An air cylinder lifts the load, and each of its ends is held by an M20 cross screw between a pair of lugs. Design one lug that serves all four places.

The lug stands on a flat steel plate, to which it is joined for good. Take the middle of its foot on that plate as datum. The cylinder's upper eye is 37 mm wide, has a 36 mm radius round the screw and must swing a little without touching the plate. The lower eye reaches only 28 mm. The lugs of a pair stand 41 mm apart, and the screw clamps them on the parts between. The plates leave 70 mm of length either way from the datum. On the lower plate, M12 screw heads stand 4.5 mm off each lug's outer face, near both of its ends.

At full air pressure the cylinder pulls 6.9 kN, shared by two lugs. The load comes and goes with every wheel lifted. 80 a year, indoors.

The bigger eye fixes the height. With the hole 38 mm above the plate, a 36 mm eye swings with 2 mm to spare, and the smaller one fits too. So there is one lug and one drawing.

It is laser-cut from 12 mm S355 plate and welded on. Each lug takes 3.45 kN. On a 20 mm screw that is 3,450 / (20 × 12) = 14 MPa of bearing pressure, low enough for a load that comes and goes thousands of times. The nose has a 30 mm radius, which leaves 20 mm of metal beyond the hole.

The foot is 110 mm long. That gives a long weld on the outer side and leaves at least 15 mm of plate at both ends for the weld to run round. The weld has a 3 mm throat. Its 4.2 mm legs miss the screw heads by only 0.3 mm, so grind the weld back wherever a head would touch it. On the inner side, leave the middle 40 mm unwelded: the upper eye passes 2 mm from the lug and 2 mm from the plate, and would rub on a weld there. That leaves 204 mm of weld, at 3,450 / (204 × 3) = 6 MPa. From a 10 mm upright edge at each end, the sides taper to the nose.

The hole is 20.25 mm, a close fit on the screw, so the joint doesn't knock when the load changes.

CAD program (build123d, mm):

```python
"""Clevis lug, drawn lying down: y points away from the plate, and the origin is at the middle of the foot's length, on one face of the lug."""

from math import cos, radians, sin
from build123d import *

CLEVIS_H = 38
CLEVIS_L = 110
CLEVIS_T = 12
CLEVIS_R = 30


def polar(r, angle):
    return r * cos(radians(angle)), r * sin(radians(angle))


with BuildPart() as lug:
    with BuildSketch():
        with BuildLine():
            Polyline((-CLEVIS_L / 2, 10), (-CLEVIS_L / 2, 0), (CLEVIS_L / 2, 0), (CLEVIS_L / 2, 10), Vector(polar(CLEVIS_R, 30)) + (0, CLEVIS_H))
            nose = CenterArc((0, CLEVIS_H), CLEVIS_R, 30, 120)
            Line(nose @ 1, (-CLEVIS_L / 2, 10))
        make_face()
        with Locations((0, CLEVIS_H)):
            Circle(20.25 / 2, mode=Mode.SUBTRACT)
    extrude(amount=CLEVIS_T)

result = lug.part
```
